People pull a folding conveyor open and push it shut by this grip. It is fixed to the outer face of a steel bracket on a leg post. That face is 122 mm high and 53.8 mm wide, of which the middle 37.8 mm is flat. Keep within the bracket's height, and no more than 80 mm out from its face, so that the grip never makes the conveyor wider than its casters do.

A gloved hand, 100 mm wide and 30 mm deep, must go through. The pull is 300 N, mostly along the bed, but now and then straight out from the bracket. Edges are touched all day. Damp docks. 6,000 a year, which does not pay for a press tool.

A strap bent to a U needs two bends and two welds, and no press tool. It is 122 mm high, the same as the bracket's face, and stands 40 mm out. Inside, that leaves 116 × 37 mm for the glove.

The pull straight out decides the thickness. Taking the grip as a beam on its two legs, 300 N over 119 mm makes 8.9 Nm. On a strap 45 mm wide and 3 mm thick that is 132 N/mm², against 235 for S235. A 2 mm strap would see 297 and bend. Along the bed the strap stands on edge and is hardly loaded.

Tumbling after the laser takes the sharpness off the edges. Zinc plate goes on once the handle is welded to its bracket.

CAD program (FreeCAD, mm):

```python
"""Handle. Strap bent to a U; its ends lie on x = 0."""

import FreeCAD as App
import Part
from FreeCAD import Vector

SHEET_T, SHEET_R = 3, 3
HANDLE_H = 122
HANDLE_W = 45
HANDLE_OUT = 40


def rounded_block(out, height, radius):
    """Block from x = -out to x = 0, with its two edges along y at x = -out rounded."""
    block = Part.makeBox(out, HANDLE_W, height, Vector(-out, -HANDLE_W / 2, -height / 2))
    corners = [
        e for e in block.Edges
        if abs(e.CenterOfMass.x + out) < 1e-6 and abs(e.CenterOfMass.y) < 1e-6
    ]
    return block.makeFillet(radius, corners)


outside = rounded_block(HANDLE_OUT, HANDLE_H, SHEET_R + SHEET_T)
inside = rounded_block(HANDLE_OUT - SHEET_T, HANDLE_H - 2 * SHEET_T, SHEET_R)
handle = outside.cut(inside)

result = handle
Part.show(result)
```
